- Joins a servo's horn to a crank, and carries the crank's side load into an outboard bearing instead of the servo's shaft. It belongs to a wrist trainer.
- Datum: the horn's face, z = 0, outward positive.
- Horn: 28 mm across, with a centring boss 10 mm across and 1 mm high, and eight M2.5 threads on a 22 mm circle.
- Crank: 2.5 mm plate, inner face at z = 6, 12 mm bore. The eight screws pass through it into the horn.
- Bearing: 10 mm bore, 5 mm wide, from z = 21.2 to 26.2; its inner ring may be backed up to 12.6 mm diameter. It must go on by hand, since the servo's shaft bears no press; retaining compound is allowed.
- Loads at stall: 8.4 Nm from horn to crank, 575 N sideways at the bearing.
- Volume: 30 a year.

Two jobs on one axis make a flange with a stem, turned from 6061-T6 bar, drilled in a jig and anodised.

The flange is 27 mm across and 6 mm thick, which puts the crank where it belongs. Eight 2.7 mm holes let the screws clamp crank, flange and horn together, so the torque never enters the stem. A 10 mm recess, 1.5 mm deep, centres the part on the horn's boss.

The stem is 11.85 mm across, to slip through the crank's 12 mm bore, and is bored 7 mm through. It is weakest at the flange, 17.7 mm from the bearing's middle: 575 N × 17.7 mm = 10.2 Nm, over a section modulus of 143 mm³, gives 71 MPa. The alloy yields at about 275.

At z = 21.2 a shoulder backs the inner ring. The journal beyond is 9.97 mm, so the ring slides on with 0.03 mm of play, which the retaining compound fills. The part ends at z = 26.6, just past the ring.

The part in build123d (millimetres):

```python
"""Horn spacer."""

import math
from build123d import *

HORN_FACE = 4
HORN_BOSS_D = 10
HORN_PCD = 22
HORN_BOLTS = 8
HORN_CLOCK = 22.5
CLEAR = {2.2: 2.5, 2.5: 2.7, 3: 3.4, 4: 4.5}
BREAK = 0.4
SERVO_FACE = 21
LINK_T, WRIST_SPACER_D, WRIST_SPACER_H, SPACER_RECESS, SPACER_BORE, STEM_D, PILOT_PLAY = 4, 27, 6, 1.5, 7, 12, 0.15
CRANK_BEARING = (10, 19, 5)
CRANK_FLOAT = 0.5
JOURNAL_PLAY = 0.03  # the inner ring slides on by hand, as the servo's shaft bears no press
CRANK_T = 2.5
CRANK_STEP = 17
BLOCK_T = 6
FLANGE_T = 0.8
CRANK_Y = SERVO_FACE + HORN_FACE + WRIST_SPACER_H
BLOCK_Y = CRANK_Y + CRANK_STEP + CRANK_T
PIVOT_Y = BLOCK_Y + BLOCK_T
HINGE_Y = PIVOT_Y - LINK_T - FLANGE_T
CRANK_BEARING_Y = HINGE_Y - CRANK_BEARING[2] - CRANK_FLOAT


def polar(r, angle):
    return r * math.cos(math.radians(angle)), r * math.sin(math.radians(angle))


HORN_HOLES = [polar(HORN_PCD / 2, HORN_CLOCK + k * 360 / HORN_BOLTS) for k in range(HORN_BOLTS)]


def revolved(profile):
    """A turned piece from its half section (r, z)."""
    with BuildPart() as part:
        with BuildSketch(Plane.XZ):
            Polygon(*profile, align=None)
        revolve(axis=Axis.Z)
    return part.part


def horn_spacer_profile():
    """The horn's boss centres it. Its stem centres the crank and ends in the journal for the crank's bearing."""
    bore, pilot, stem, journal, rim = SPACER_BORE / 2, HORN_BOSS_D / 2, (STEM_D - PILOT_PLAY) / 2, (CRANK_BEARING[0] - JOURNAL_PLAY) / 2, WRIST_SPACER_D / 2
    h, shoulder, end = WRIST_SPACER_H, CRANK_BEARING_Y - SERVO_FACE - HORN_FACE, CRANK_BEARING_Y + CRANK_BEARING[2] + BREAK - SERVO_FACE - HORN_FACE
    recess = [(bore, SPACER_RECESS), (pilot, SPACER_RECESS), (pilot, BREAK), (pilot + BREAK, 0)]
    flange = [(rim - BREAK, 0), (rim, BREAK), (rim, h - BREAK), (rim - BREAK, h)]
    return [*recess, *flange, (stem, h), (stem, shoulder - 0.3), (stem - 0.3, shoulder), (journal, shoulder), (journal, end - BREAK), (journal - BREAK, end), (bore, end)]


with BuildPart() as part:
    add(revolved(horn_spacer_profile()))
    with Locations(*HORN_HOLES):
        Hole(CLEAR[2.5] / 2)

result = part.part
```
